Tools bolt to the end of a palletizing robot through this disc, whose lower face must follow ISO 9409-1-200-6-M12: six M12 threads on a 200 mm circle, a 125 mm centring bore and a 12 mm dowel. The reducer that turns it ends 32 mm above that face, with a 50 mm centring spigot 6 mm long and eight M10 threads on an 84 mm circle; a fixed tongue stands 119 mm from the axis, where an 8 mm gauge pin, 22 mm above the tool's face and a quarter turn from the dowel, must find the zero position. It carries 180 kg and 1,400 N m at peak, is washed down, and 600 are made each year.

Both faces are given, so the work lies in fitting two screw circles into 32 mm.

The reducer's screws go in from the tool's side. Their heads need to vanish, so a 104 mm recess runs 20 mm deep behind the 125 mm centring bore. The heads then end 2 mm below the floor of that bore, and any tool seats freely. A 12 mm web remains under them. For friction to hold the peak, each screw needs 1,400 / (8 × 0.15 × 0.042) = 28 kN. That is about the limit of class 8.8, so I ask for 10.9 or better.

The outside is 230 mm, which leaves 9 mm beyond the M12 threads and 4 mm to the tongue. Those threads are 21 mm deep and stay blind, so water can't pass. A reamed hole in the rim takes the gauge pin.

I turn it from a sawn slice of C45, strong enough for threads that see many tool changes, drill it in a jig and blacken it.

CAD program (OpenSCAD, mm):

```openscad
/* Tool flange. */

$fn = 96;

LEAD_IN = 1;
PITCH = 1.75;  // M12
CLEAR = 11;  // M10
ZERO_D = 8;  // each axis has two reamed holes that a gauge pin joins at its zero
TOOL_D = 230;
TOOL_HIGH = 32;
TOOL_ZERO = 22;
TOOL_BOLTS = 200;  // ISO 9409-1-200-6-M12
TOOL_PILOT = 125;
TOOL_EDGE = 2;

POCKET_D = 104;
BORE_D = 50;
PILOT_DEPTH = 8;
POCKET_DEPTH = 20;
SCREW_CIRCLE = 84;

eps = 0.01;

module circle_of(count, d, start = 0) {
    for (k = [0 : count - 1])
        rotate([0, 0, start + 360 * k / count])
            translate([d / 2, 0, 0])
                children();
}

// A tapped hole that goes up from z = 0, with its drill point.
module tapped(d, depth, pitch) {
    r = d / 2;
    core = r - pitch / 2;
    deep = depth + 3 * pitch;  // under a thread, three pitches further
    rotate_extrude()
        polygon([
            [0, -2], [r, -2], [r, depth], [core, depth],
            [core, deep], [0, deep + 0.36 * core]
        ]);
}

module blank() {
    outside = TOOL_D / 2;
    pilot = TOOL_PILOT / 2;
    pocket = POCKET_D / 2;
    bore = BORE_D / 2;
    rotate_extrude($fn = 360)
        polygon([
            [outside - TOOL_EDGE, 0],
            [outside, TOOL_EDGE],
            [outside, TOOL_HIGH - TOOL_EDGE],
            [outside - TOOL_EDGE, TOOL_HIGH],
            [bore + LEAD_IN, TOOL_HIGH],
            [bore, TOOL_HIGH - LEAD_IN],
            [bore, POCKET_DEPTH + LEAD_IN],
            [bore + LEAD_IN, POCKET_DEPTH],
            [pocket, POCKET_DEPTH],
            [pocket, PILOT_DEPTH + LEAD_IN],
            [pocket + LEAD_IN, PILOT_DEPTH],
            [pilot, PILOT_DEPTH],
            [pilot, LEAD_IN],
            [pilot + LEAD_IN, 0]
        ]);
}

difference() {
    blank();

    // reducer screws
    circle_of(8, SCREW_CIRCLE)
        translate([0, 0, POCKET_DEPTH - 1])
            cylinder(d = CLEAR, h = TOOL_HIGH - POCKET_DEPTH + 2);

    // tool screws
    circle_of(6, TOOL_BOLTS, 30)
        tapped(12, 21, PITCH);

    // tool dowel
    translate([TOOL_BOLTS / 2, 0, -eps])
        cylinder(d = 12, h = 14 + eps);

    // zero hole
    translate([0, TOOL_D / 2 + eps, TOOL_ZERO])
        rotate([90, 0, 0])
            cylinder(d = ZERO_D, h = 5 + eps);
}
```
